This bracket joins a landing leg to the underside of a drone's frame.

Datum: the point where the leg's axis meets the plate's underside; v outward, u along the skid, z up.
- Plate: 2.5 mm thick, its edge at v = -5.8 mm, so the leg's axis starts outside it.
- Fixing points in the plate: four M3 at u = ±6, v = -29.8 and -15.8 mm; two more at u = ±19, v = -23.8 mm, where posts lead to an upper plate.
- Leg: 20 mm tube, leaning 15 degrees outward. Its end is 8 mm down the axis, and an M3 cross bolt parallel to u passes 25 mm down.
- Landing at 3 g: 78 N upward on the skid, 50 mm outboard of the datum and up to 154 mm along u.
- Outdoor use on grass; six a year.

The awkward load is a landing on one end of the skid: 78 N x 154 mm = 12 N·m, tipping the bracket along u. The four inner screws are only 12 mm apart that way. Wings therefore reach out to the two post bolts, 38 mm apart, which also bring the upper plate into play. If those two took the whole moment, each would carry 316 N. The wing's root, 22 mm wide and 11 mm deep, would then see about 6 MPa.

The leg sits in a 25 mm sleeve, 24 mm deep, and pushes on the sleeve's floor, so the cross bolt only keeps it in and stops it turning. A sloping gusset ties the sleeve back to the foot. Each screw clamps 5 mm of material from a sunk seat.

It is printed in PETG with the plate's face on the bed, which gives a flat joint. The sleeve then rises only 15 degrees off upright.

CAD program (build123d, mm):

```python
"""Leg bracket. Its origin is where the leg's axis meets the plate."""

from math import cos, radians, sin
from build123d import *

ARM_Z = 215
M3_CLEAR = 3.4
BORE_PLAY = 0.2
LEAD_IN = 0.5
PLATE_T, PLATE_GAP = 2.5, 30
FLOOR_Z = ARM_Z - PLATE_GAP / 2
UNDER_Z = FLOOR_Z - PLATE_T
POST_U, POST_V = 19, 71
SKID_V = 145
SKID_Z = 10
SPLAY = 15
LEG_D = 20
LEG_FROM = 8
SLEEVE_D = 25
BRACKET_SLEEVE = 32
LEG_AXIS_L = (UNDER_Z - SKID_Z) / cos(radians(SPLAY))
LEG_TOP_V = SKID_V - LEG_AXIS_L * sin(radians(SPLAY))
LEG_BOLT_S = (25, LEG_AXIS_L - 26)
BRACKET_V, BRACKET_W, BRACKET_GRIP = 58, 22, 5
WING_U, WING_W, WING_H = 25, 22, 11  # wings that take the frame posts' bolts, so that both plates carry the leg
BRACKET_SCREWS = [(u, v) for u in (-6, 6) for v in (65, 79)]
BOLT_FLAT = 12
SIGNS = (1, -1)


def rod(d, start, way, length, mode=Mode.ADD):
    add(Solid.make_cylinder(d / 2, length, Plane(start, z_dir=way)), mode=mode)


def bore(d, mouth, way, depth, lead=LEAD_IN):
    """A hole with a lead-in at its mouth."""
    rod(d, mouth, way, depth, Mode.SUBTRACT)
    add(Solid.make_cone(d / 2 + lead, d / 2, lead, Plane(mouth, z_dir=way)), mode=Mode.SUBTRACT)


def outline(points, plane=Plane.XY):
    return plane * Face(Wire.make_polygon([(*p, 0) for p in points]))


LEG_PLANE = Plane((0, LEG_TOP_V, UNDER_Z), x_dir=(1, 0, 0), z_dir=(0, sin(radians(SPLAY)), -cos(radians(SPLAY))))


def cross_bolt(centre, way, flat):
    """A clearance hole with a spot face on each side."""
    centre, way = Vector(centre), Vector(way)
    rod(M3_CLEAR, centre - way * 2 * flat, way, 4 * flat, Mode.SUBTRACT)
    for s in SIGNS:
        rod(7, centre + way * s * flat, way * s, 12, Mode.SUBTRACT)


way, reach = LEG_PLANE.z_dir, LEG_TOP_V - BRACKET_V
with BuildPart() as bracket:
    rod(SLEEVE_D, way * -10, way, BRACKET_SLEEVE + 10)
    extrude(outline([(0, 0), (-reach, 0), (-reach, -BRACKET_GRIP - 1), (-2, -26), (6, -26)], Plane.YZ), BRACKET_W / 2, both=True)
    wing = [(WING_U, 0), (WING_U, -BRACKET_GRIP - 1), (BRACKET_W / 2, -WING_H)]
    extrude(outline(wing + [(-u, z) for u, z in wing[::-1]], Plane.XZ.offset(LEG_TOP_V - POST_V)), WING_W / 2, both=True)
    split(bisect_by=Plane.XY, keep=Keep.BOTTOM)
    bore(LEG_D + BORE_PLAY, way * BRACKET_SLEEVE, -way, BRACKET_SLEEVE - LEG_FROM)
    cross_bolt(way * LEG_BOLT_S[0], (1, 0, 0), BOLT_FLAT)
    for u, v in BRACKET_SCREWS + [(s * POST_U, POST_V) for s in SIGNS]:
        rod(M3_CLEAR, (u, v - LEG_TOP_V, 0), (0, 0, -1), BRACKET_SLEEVE, Mode.SUBTRACT)
        rod(6.2, (u, v - LEG_TOP_V, -BRACKET_GRIP), (0, 0, -1), BRACKET_SLEEVE, Mode.SUBTRACT)

result = bracket.part
```
